A gearbox is carried on its machine by this end piece, which also holds the output shaft's front bearing. From the ring gear's front face (80 mm across, with a 65 mm socket 2.5 deep), positive toward the machine, the turning carrier is 49.5 mm across up to 3.5, then 29 mm up to 10.5; the 35 × 10 bearing lies from 12 to 22 on a 0.5 mm shim and passes 730 N sideways and 430 N toward the ring gear; the machine plate sits at 17 and has a 73 mm through bore and four M6 on a 69.6 square. Four M5 × 50 screws, diagonally on a 73 mm circle, must reach 10 mm into a block whose face is at -31; the joint passes 50 N m, the room is 95 mm square, and 1,500 are made a year.

The part is round inside and square outside, so I saw 6061 square bar, turn it from both sides, then mill the flange and drill.

The flange is 86 mm square and 10 thick behind the plate's face, with a 7 mm neck of 80 mm matching the ring gear. The bearing ends 5 mm beyond the plate's face, so I make the pilot 5 high, 72.96 mm across, and let it surround the bearing. The plate's bore runs through, so this height does no harm. The seat is 34.98 mm, with a shoulder open to 31 mm that clears the carrier's 29 mm by 1 mm all round. The hollow behind it is 56 mm wide and leaves 1 mm in front of the carrier.

A 50 mm screw reaching to -41 has its head at 9, so the counterbores go 13 deep from the pilot's face. At 10 mm wide they break the pilot's edge in four places; the arcs between still centre it.

The model, in build123d:

```python
"""Output housing. Neck, flange and NEMA 34 pilot, with the origin on the ring gear's face."""

from math import hypot
from build123d import *

EDGE, BREAK = 0.5, 0.3  # chamfers
BARREL_D, ADAPTER_L, RING_L, NECK_L = 80, 15, 16, 7
FLANGE_W, FLANGE_T, FLANGE_R, FLANGE_HOLE_D = 86, 10, 3, 7
PILOT_D, HOLE_SQUARE = 73, 69.6  # NEMA 34 pilot and hole square
PILOT_H = 5  # higher than a NEMA 34 motor's 2: the machine needs a through bore or a recess of 5.5
TIE_CIRCLE, TIE_COUNT, TIE_START, COUNTERBORE_D = 73, 4, 45, 10
TIE_HOLE_D = 5.3
COUNTERBORE_H = 13
SPIGOT_D = 65
SPIGOT_H = 2
ROOM_D = 56
THROAT_D = 31
SLIP = 0.04
SPIGOT_PLAY = 0.02
SEAT_TIGHT = 0.02
B6003 = (17, 35, 10)  # front of the carrier
B6810 = (50, 65, 7)  # rear of the carrier, so that the planets lie between its bearings
WASHER_T = 0.5
CARRIER_T = 7
CARRIER_GAP = 14
CARRIER_ROOM = 1  # between its faces and the output housing
SHIM_T = 0.5
X_RING = ADAPTER_L
X_NECK = X_RING + RING_L
FLANGE_FACE = NECK_L + FLANGE_T
HOUSING_L = FLANGE_FACE + PILOT_H
X_PILOT = X_NECK + HOUSING_L
X_OUTPUT = X_PILOT - B6003[2]
X_REAR = X_RING - SPIGOT_H - B6810[2]  # the rear bearing lies against the ring gear's spigot
X_SUN = X_REAR + B6810[2] + WASHER_T
X_CHEEK = X_SUN + CARRIER_GAP
HOUSING_FLOOR = X_CHEEK + CARRIER_T + CARRIER_ROOM - X_NECK
HOUSING_SEAT = X_OUTPUT - SHIM_T - X_NECK


def broken(corners):
    """Corners (diameter, z) of a turned outline; a third number chamfers that corner."""
    points = []
    for k, (d, z, *size) in enumerate(corners):
        if not size:
            points.append((d, z))
            continue
        for d2, z2, *_ in (corners[k - 1], corners[(k + 1) % len(corners)]):
            share = size[0] / hypot((d2 - d) / 2, z2 - z)
            points.append((d + (d2 - d) * share, z + (z2 - z) * share))
    return points


def section(*corners):
    """Half section of a turned piece, to be revolved about Z."""
    with BuildSketch(Plane.XZ) as half:
        Polygon(*[(d / 2, z) for d, z in broken(corners)], align=None)
    return half.sketch


seat, spigot, pilot = B6003[1] - SEAT_TIGHT, SPIGOT_D - SPIGOT_PLAY, PILOT_D - SLIP
with BuildPart() as housing:
    with BuildSketch(Plane.XY.offset(NECK_L)):
        RectangleRounded(FLANGE_W, FLANGE_W, FLANGE_R)
        Circle(ROOM_D / 2, mode=Mode.SUBTRACT)
    extrude(amount=FLANGE_T)
    chamfer(housing.faces().sort_by(Axis.Z)[-1].outer_wire().edges(), BREAK)
    revolve(section((THROAT_D, HOUSING_FLOOR), (ROOM_D, HOUSING_FLOOR), (ROOM_D, -SPIGOT_H), (spigot, -SPIGOT_H, BREAK), (spigot, 0),
                    (BARREL_D, 0, BREAK), (BARREL_D, FLANGE_FACE), (pilot, FLANGE_FACE), (pilot, HOUSING_L, EDGE),
                    (seat, HOUSING_L, BREAK), (seat, HOUSING_SEAT), (THROAT_D, HOUSING_SEAT)), Axis.Z)
    with GridLocations(HOLE_SQUARE, HOLE_SQUARE, 2, 2):
        Hole(FLANGE_HOLE_D / 2)
    with Locations((0, 0, HOUSING_L)), PolarLocations(TIE_CIRCLE / 2, TIE_COUNT, TIE_START):
        CounterBoreHole(TIE_HOLE_D / 2, COUNTERBORE_D / 2, COUNTERBORE_H)

result = housing.part
```
